- Winds the 4 mm rope of a tool balancer. Over 4.5 turns the spring's torque grows about 1.88 times at 12 kg, yet the rope's pull must stay level. Travel 1.5 m.
- Datum: spindle axis, y rearward from the cover joint (mm). Seen from the front, x points right and z up; angles run from x toward z.
- Rope: fully in, it leaves downward on the +x side at radius 37, y 119, and may move 32 forward as it pays out. Its end is an 8 mm ball. Pull up to 147 N.
- Spindle: two bushes, outside Ø22 × 18 long with 2 mm flanges, spanning y 62 to 126.
- Spring cartridge: flange of radius 79.5 against y 61; M5 bolts at radius 73.5, at 28, 152, 225 and 315°. An arrest brings an estimated 264 N m.
- Lock: Ø8.8 plunger at radius 23 reaches forward to y 120; holding steps at most 100 mm of rope.
- Room: radius 81.8 to y 84, coning to 37.5 at y 127.
- 8,000 a year.

A level pull needs a rope radius that grows with the torque, so the groove climbs from 37 to 69.4 mm in 4.5 turns. That pays out 2π × 4.5 × 53.2 = 1,504 mm. Another 1.5 turns stay wound, and their friction relieves the anchor, where a screw in an M10 thread traps the ball.

At 8,000 a year a die pays for this shape in A380. Two slides form the groove. Its flanks open by 6° each, and where the slides part it runs square to the axis, so neither slide is trapped. The cone stands 5 mm outside the rope's middle, which keeps the whole rope below the groove's edge.

The wall under the groove is about 2.5 mm, and three ribs tie it to the hub. Six holes in the 5 mm end wall give holding steps of at most 2π × 69.4 / 6 = 73 mm. The lock plunger enters by 4 mm and carries 147 N × 69.4 / 23 = 444 N.

Bush seats, front face and threads are machined.

The model, in CadQuery:

```python
"""Drum."""

from math import cos, pi, radians, sin, tan
import cadquery as cq

DRAFT = 2
SLOPE = tan(radians(DRAFT))
STOCK = 0.5  # on cast faces that are machined
M5 = 5
M5_CORE = 3.6
M5_DRILL = 4.2
TAP_ROOM = 1.5
DRUM_THREAD = 8.8
DRUM_R, DRUM_Y, DRUM_END, DRUM_HUB_Y, HUB_WAIST, FLANGE_BOLT_R = 79.5, 61, 124, 64, 94, 73.5
FLANGE_BOLTS = (28, 152, 225, 315)
ROPE_D, ROPE_R, ROPE_Y, GROWTH, LEAD, TURNS, DEAD_TURNS = 4, 37, 119, 7.2, 7, 4.5, 1.5
LIP, ANCHOR_R = 5, 67.5  # the cone stands LIP outside the rope's middle, so the whole rope lies below the groove's lower edge
PLUG_D = 10
PLUG_DRILL = 8.5
BALL_D = 8
DRUM_BUSH = (18, 22, 18, 26, 2)
LOCK_X = 23
LOCK_HOLE = 10


def front(y):
    """The plane at depth y, seen from the front."""
    return cq.Workplane("XZ", origin=(0, y, 0))


def polar(r, angle):
    return r * cos(radians(angle)), r * sin(radians(angle))


def around(r, angle, y):
    x, z = polar(r, angle)
    return x, y, z


def outline(*corners):
    """A polygon; a third number rounds that corner."""
    sketch = cq.Sketch().polygon([c[:2] for c in (*corners, corners[0])])
    for x, y, radius in (c for c in corners if len(c) == 3):
        sketch = sketch.reset().vertices(cq.selectors.NearestToPointSelector((x, y, 0))).fillet(radius)
    return sketch.reset()


def turned(*profile):
    """A solid of revolution from (radius, place along the axis)."""
    return cq.Workplane("XY").placeSketch(outline(*profile)).revolve(360, (0, 0, 0), (0, 1, 0))


def core(d, mouth, end):
    """A drafted round along Y, d across at its mouth."""
    return turned((0, mouth), (d / 2, mouth), (d / 2 - SLOPE * abs(end - mouth), end), (0, end))


def tapped(mouth, depth):
    """A blind M5 hole."""
    floor = mouth + depth + TAP_ROOM
    return turned((0, mouth), (M5 / 2, mouth), (M5 / 2, mouth + depth), (M5_DRILL / 2, mouth + depth),
                  (M5_DRILL / 2, floor), (0, floor + 0.3 * M5_DRILL))


def groove_plane(turn):
    """The section through the rope's middle, so many turns from where it leaves the full drum."""
    rise = turn + sin(4 * pi * turn) / (4 * pi)  # the groove dwells where the die's slides part
    dive = max(1 + 2 * (rise - TURNS - DEAD_TURNS), 0)  # the last half turn dives toward the anchor
    centre = around((ROPE_R + GROWTH * rise) * (1 - dive) + ANCHOR_R * dive, 360 * turn, ROPE_Y - LEAD * (rise + dive / 2))
    return cq.Plane(centre, xDir=around(1, 360 * turn, 0), normal=around(1, 360 * turn + 90, 0))


ANCHOR = groove_plane(TURNS + DEAD_TURNS).origin
PLUG_FLOOR, PLUG_THREAD = ANCHOR_R - BALL_D / 2, ANCHOR_R + 1.5


def wound(section, first):
    """A section led along the conical helix to the anchor, in lengths of half a turn."""
    last = round(16 * (TURNS + DEAD_TURNS))
    marks = [round(16 * first), *range(6, last, 8), last]
    return [cq.Solid.makeLoft([section.moved(groove_plane(k / 16).location) for k in range(a, b + 1)])
            for a, b in zip(marks, marks[1:])]


def drum_casting():
    face, web, deep_web = DRUM_Y - STOCK, DRUM_Y + 8, DRUM_Y + 14
    cone = lambda y, off: (ROPE_R + (ROPE_Y - y) * GROWTH / LEAD + off, y)
    rim = ROPE_Y - (DRUM_R - ROPE_R - LIP) * LEAD / GROWTH
    drum = turned((0, DRUM_HUB_Y - STOCK), (13.7, DRUM_HUB_Y - STOCK), (14.9, ROPE_Y, 2), cone(ROPE_Y, -6.8), cone(84, -6.8), (67, web, 2),
                  (DRUM_R - 3, web, 1), (DRUM_R - 2.5, face), (DRUM_R, face), (DRUM_R, rim), cone(DRUM_END, LIP), (0, DRUM_END))

    for start, arc, deep in ((190, 180, deep_web), (300, 115, web + 2.5)):  # cored out ahead of the last turn
        plane = cq.Plane((0, 0, 0), xDir=around(1, start, 0), normal=around(1, start + 90, 0))
        pocket = outline((63, web - 1), (DRUM_R - 3.2, web - 1), (DRUM_R - 3.7, deep, 1), (63, deep))
        drum = drum.cut(cq.Workplane(plane).placeSketch(pocket).revolve(arc, (0, 0, 0), (0, 1, 0)))

    ribs = front(ROPE_Y + 1).polarArray(40, 90, 360, 3).rect(58, 4.2).extrude(ROPE_Y - 84, taper=1.3)
    drum = drum.union(ribs.intersect(turned((0, web), cone(web, -6), cone(ROPE_Y + 1, -6), (0, ROPE_Y + 1))))

    for angle in FLANGE_BOLTS:
        place = around(FLANGE_BOLT_R, angle, 0)
        drum = drum.union(core(10, deep_web + 0.5, face).translate(place))
        drum = drum.cut(core(M5_CORE, face, deep_web - 1 if angle < 180 else web + 1).translate(place))

    # pad and boss round the anchor
    pad = outline((60.9, 7.5, 3), (60.9, -28), (63, -28), (67.5, -12), (67.5, 7.5))
    drum = drum.union(front(ANCHOR.y + 17).placeSketch(pad).extrude(22.5, taper=DRAFT))
    drum = drum.union(cq.Workplane(obj=cq.Solid.makeCone(
        8.6, 8, DRUM_R - ANCHOR.x + 2.5, cq.Vector(ANCHOR.x - 3, ANCHOR.y, 0), cq.Vector(1, 0, 0))))

    floor_r = ROPE_D / 2 + 0.2
    x, y = polar(floor_r, 96)
    dx, dy = polar(14, 6)
    groove = (
        cq.Workplane("XY")
        .moveTo(x, y)
        .threePointArc((-floor_r, 0), (x, -y))
        .lineTo(x + dx, -y - dy)
        .lineTo(x + dx, y + dy)
        .close()
        .val()
    )
    drum = drum.cut(cq.Workplane("XY").newObject(wound(groove, -1 / 8)))
    drum = drum.cut(cq.Workplane(obj=cq.Solid.makeCone(
        3.5, 4.2, 17, cq.Vector(PLUG_FLOOR + STOCK, ANCHOR.y, 0), cq.Vector(1, 0, 0))))

    for k in range(6):
        drum = drum.cut(core(LOCK_HOLE + 0.3, ROPE_Y, DRUM_END).translate(around(LOCK_X, 60 * k, 0)))
    for mouth in (DRUM_HUB_Y - STOCK, DRUM_END):
        drum = drum.cut(core(DRUM_BUSH[1] - 0.7, mouth, HUB_WAIST))
    return drum


drum = drum_casting()
for r, y in ((DRUM_R + 1, DRUM_Y), (15, DRUM_HUB_Y), (DRUM_BUSH[1] / 2, DRUM_END)):
    drum = drum.cut(front(0).circle(r).extrude(-y))
for angle in FLANGE_BOLTS:
    drum = drum.cut(tapped(DRUM_Y, DRUM_THREAD).translate(around(FLANGE_BOLT_R, angle, 0)))
for d, floor in ((PLUG_DRILL, PLUG_FLOOR), (PLUG_D, PLUG_THREAD)):
    drum = drum.cut(cq.Workplane("YZ", origin=(floor, ANCHOR.y, 0)).circle(d / 2).extrude(20))

result = drum
```
